Design the part that clamps a rubber lip to its blade on an airlock valve's rotor. It sits on the leading side, in the stream of abrasive dust, and comes off whenever the lip is renewed. With eight per rotor we need 1200 a year.

Datum is the shaft's axis and the middle of the rotor's width. The blade behind the rubber is 210 mm wide and ends at radius 208, with 12 mm corner radii. Ten M6 bolts pass through all three: at radii 191 and 141, 37 and 89 mm each side of the middle; at radius 91, 89 mm each side. A 6 mm web in the middle plane runs through to the blade between radii 45 and 160, and the part must slide in past it from outside. The rubber is 10 mm thick and should be nipped, not crushed.

Bolt heads alone would dig into the rubber and leave it loose in between. A 3 mm S235 plate spreads their pull; it sinks about 0.3 mm into the rubber.

Its outer edge copies the blade's: 210 mm wide, ending at radius 208, with 12 mm corners. The lip then folds at the same line whichever way it is pushed, and no sharp corner cuts it. The inner edge is at radius 40.

A 16 mm slot from that edge to radius 172 clears the web by 5 mm each side and 12 mm at its end, so the plate slides on from outside. The holes are 6.6 mm; the plate needs no exact centring.

It is laser cut, tumbled to take the burr off the edges that touch rubber, and zinc plated. Paint would be scraped off at each change of the lip.

The part in CadQuery (millimetres):

```python
"""Wiper plate."""

import cadquery as cq

CLEAR = {6: 6.6, 10: 11, 12: 13.5}  # clearance holes
BLADE_W = 105
BLADE_TIP = 208
BLADE_CORNER = 12
CLAMP_T, CLAMP_ROOT = 3, 40  # the wiper's cover plate
WEB_TIP = 160
WEB_SLOT, WEB_SLOT_END = 16, WEB_TIP + 12
BOLT_ROWS = {191: (89, 37), 141: (89, 37), 91: (89,)}  # radius: places each side of the middle
WIPER_BOLTS = [(side * x, r) for r, xs in BOLT_ROWS.items() for x in xs for side in (-1, 1)]
half_width = BLADE_W
root = CLAMP_ROOT
tip = BLADE_TIP
t = CLAMP_T
hole = CLEAR[6]
corner = BLADE_CORNER

leaf = (
    cq.Workplane("XY", origin=(0, root, 0))
    .box(2 * half_width, tip - root, t, centered=(True, False, False))
    .edges("|Z and >Y")
    .fillet(corner)
)
leaf = leaf.cut(cq.Workplane("XY").slot2D(2 * WEB_SLOT_END, WEB_SLOT, 90).extrude(t))
leaf = leaf.faces(">Z").workplane(origin=(0, 0, 0)).pushPoints(WIPER_BOLTS).hole(hole)

result = leaf
```
